The cook wants to see the food through a microwave door, and 2,450 MHz energy (wavelength 122 mm) must stay inside. This part does both.

Datum: the centre of the window opening in the door's steel frame. The opening is 344 x 111 mm with 3 mm corners, in 1.2 mm painted steel. The part lies on the frame's room side, which is flat to 220 mm left and right of the datum and 100 mm above and below. A moulded collar round the view ends 1.1 mm off that flat, so nothing there may be thicker. On the oven side a clear film keeps steam away.

It must make electrical contact with the frame all round and stay put when the door shuts hard. There is no other load. One per oven, 20,000 a year.

Holes far smaller than the wavelength let light through and hold microwaves back. A 2 mm round hole passes only waves shorter than 1.71 x 2 = 3.4 mm, against 122 mm here.

I use 0.8 mm mild steel, which leaves 0.3 mm under the collar. The holes are punched in staggered rows, 3.2 mm apart along a row with 2.8 mm between rows. That leaves at least 1.2 mm of steel between neighbours, one and a half times the thickness, and opens 3.14 / (3.2 x 2.8) = 35% of the area to the eye.

The field has 40 rows of 108 holes and covers 346 x 111 mm, the whole opening. The sheet is 366 x 133 mm, so it laps the frame by 11 mm on every side for spot welds. Powder coat goes on after welding, so that bare steel meets bare steel; it narrows the holes slightly.

CAD program (build123d, mm):

```python
"""Screen."""

from build123d import *

WINDOW_W = 342
WINDOW_H = 109
SCREEN_W, SCREEN_H, SCREEN_T, SCREEN_HOLE, SCREEN_PITCH, SCREEN_COUNT = WINDOW_W + 24, WINDOW_H + 24, 0.8, 2, (3.2, 2.8), (108, 40)


def screen_holes():
    (across, up), (columns, rows) = SCREEN_PITCH, SCREEN_COUNT
    return [((i + j % 2 / 2 - (columns - 0.5) / 2) * across, (j - (rows - 1) / 2) * up) for j in range(rows) for i in range(columns)]


with BuildPart() as screen:
    with BuildSketch(mode=Mode.PRIVATE) as outline:
        Rectangle(SCREEN_W, SCREEN_H)
    extrude(Face(outline.wire(), [Wire.make_circle(SCREEN_HOLE / 2, Plane((x, y, 0))) for x, y in screen_holes()]), amount=SCREEN_T, clean=False)

result = screen.part
```
